- Shuts the open middle of a brake on a floor vehicle, so that dust stays off the friction faces.
- Datum: the brake's flat outer face, z outward.
- Brake: 102 mm across, 30 mm bore, three M4 threads 6 mm deep on a 54 mm circle, the first at 10°.
- Three brake screws sit on a 90 mm circle in 9 mm recesses. They must stay reachable with this part in place.
- The shaft's end stays 13 mm inside the bore.
- It may add no more than 5 mm to the unit's length, screws included.
- No load but knocks; taken off for service. 300 a year.

The shaft ends well inside, so a flat lid will do. It is 3 mm thick and 68 mm across. The brake screws' recesses begin at 81 mm, so a key reaches them freely.

Dust is kept out by a 1.5 mm O-ring in the inner face. Its groove is 1.2 mm deep, which squeezes the cord by 0.3 mm and leaves 1.8 mm of lid behind it. The groove spans 36.5 to 40.5 mm, between the 30 mm bore and the screws, so no screw hole can leak past it.

Three countersunk M4 screws lie flush. Their countersinks are 2.2 mm deep and fit the 3 mm plate. Screws 8 mm long reach 5 mm into the 6 mm threads.

Aluminium 6061 bar is turned, grooved and drilled, then painted black. At this number a moulding tool would not pay for so simple a disc.

The model, in FreeCAD:

```python
"""Brake cover.

Here z points into the brake, against the brief's: the brake's outer face lies at z = -150, and the lid's outer face at z = -153.
The three holes are evenly spaced, so the lid is turned until they meet the threads.
"""

import math

import FreeCAD as App
import Part
from FreeCAD import Vector

CLEARANCE = {3: 3.4, 4: 4.5, 5: 5.5, 6: 6.6, 8: 9.0}
SUNK_HEAD = {4: (8.96, 2.5), 5: (11.2, 3), 6: (13.44, 4)}  # ISO 10642: head, key


def polar(radius, angle):
    return radius * math.cos(math.radians(angle)), radius * math.sin(math.radians(angle))


def bolt_circle(diameter, count, start=0, centre=(0, 0)):
    spots = [polar(diameter / 2, start + 360 * k / count) for k in range(count)]
    return [(centre[0] + x, centre[1] + y) for x, y in spots]


BRAKE_BACK = -150
LID_D = 68
LID_END = -153
LID_SCREWS = bolt_circle(54, 3, 10)
LID_GROOVE = (36.5, 40.5, BRAKE_BACK - 1.2, BRAKE_BACK)  # face seal, O-ring 37 x 1.5


def ring(bore, outside, start, end):
    base = Vector(0, 0, start)
    outer = Part.makeCylinder(outside / 2, end - start, base)
    return outer.cut(Part.makeCylinder(bore / 2, end - start, base))


def countersunk_hole(d, base, depth):
    """One countersunk hole, from its head at base upward."""
    head_r, hole_r = SUNK_HEAD[d][0] / 2, CLEARANCE[d] / 2
    head = Part.makeCone(head_r, hole_r, head_r - hole_r, base)
    return head.fuse(Part.makeCylinder(hole_r, depth, base))


cover = Part.makeCylinder(LID_D / 2, BRAKE_BACK - LID_END, Vector(0, 0, LID_END))
rims = [e for e in cover.Edges if isinstance(e.Curve, Part.Circle)]
cover = cover.makeChamfer(0.3, rims)
cover = cover.cut(ring(*LID_GROOVE))
for x, y in LID_SCREWS:
    cover = cover.cut(countersunk_hole(4, Vector(x, y, LID_END), BRAKE_BACK - LID_END))

result = cover.removeSplitter()
Part.show(result)
```
